Job: keep a motor coil's enamelled wires off the iron of a stator slot. It goes in before the coil, which is laid in by hand through the slot's mouth.

- Slot, measured from the motor's axis: 37 to 52.5 mm deep, 7.0 mm wide at the inner end and 12.4 mm at the outer, outer corners R2.5. Its mouth is 2.5 mm wide.
- Stack: 96 mm long, with sharp stamped edges. The coil bends over both ends.
- A flat wedge, 6.2 mm wide and 0.75 mm thick, closes the slot after winding.
- 325 V DC link; at least 3 mm over the surface from wire to iron.
- Copper near 150 °C at worst; varnished afterwards.
- 36,000 a year.

Every tenth of a millimetre here is taken from the copper, so the liner is a single 0.25 mm sheet, a class F laminate of PET film and aramid paper. It is cut flat on a steel-rule die and folded hot over a form, which suits 36,000 a year without a mould.

The fold follows the slot's walls and also turns in over the tooth tips. These lips leave a 2.2 mm gap for the wires to enter. The 6.2 mm wedge then laps each lip by 2 mm. From wire to iron the surface path is 0.75 mm down the wedge's edge, 2 mm along the lip and 0.25 mm through the gap: 3 mm.

At the ends the liner is 102 mm long, so it stands 3 mm out of the stack on each side and keeps the same distance where the coil bends. The PET film makes the sheet tough and the aramid paper helps it stand heat, but 150 °C is near the limit of class F, so its life needs an ageing test.

The part in CadQuery (millimetres):

```python
"""Slot liner."""

import math
import cadquery as cq

SLOTS = 18
SHEET = 0.5
SHEETS = 192
STACK_L = SHEET * SHEETS
TOOTH = 6
SLOT_FROM = 37
SLOT_TO = 52.5
SLOT_R = 2.5
LINER_T = 0.25
CUFF = 3
LIP_GAP, LIP_R = 2.2, 0.5  # the liner's lips cover the tooth tips and the wedge laps each by 2: 3 mm of creepage from wire to iron
SLOT_PITCH = 360 / SLOTS
LINER_L = STACK_L + 2 * CUFF


def tan(degrees):
    return math.tan(math.radians(degrees))


def slot_half(radius, inset=0.0):
    """Half a slot's width between teeth with parallel flanks."""
    return radius * tan(SLOT_PITCH / 2) - (TOOTH / 2 + inset) / math.cos(math.radians(SLOT_PITCH / 2))


def slot_body(start, inset=0.0):
    end = SLOT_TO - inset
    return (
        cq.Workplane("XY")
        .polyline([
            (start, -slot_half(start, inset)),
            (end, -slot_half(end, inset)),
            (end, slot_half(end, inset)),
            (start, slot_half(start, inset)),
        ])
        .close()
        .extrude(LINER_L)
        .edges("|Z").edges(">X").fillet(SLOT_R - inset)
        .edges("|Z").edges("<X").fillet(LIP_R - inset)
    )


gap = (
    cq.Workplane("XY")
    .center(SLOT_FROM, 0)
    .rect(4 * LINER_T, LIP_GAP)
    .extrude(LINER_L)
)

liner = slot_body(SLOT_FROM).cut(slot_body(SLOT_FROM + LINER_T, LINER_T)).cut(gap)

result = liner
```
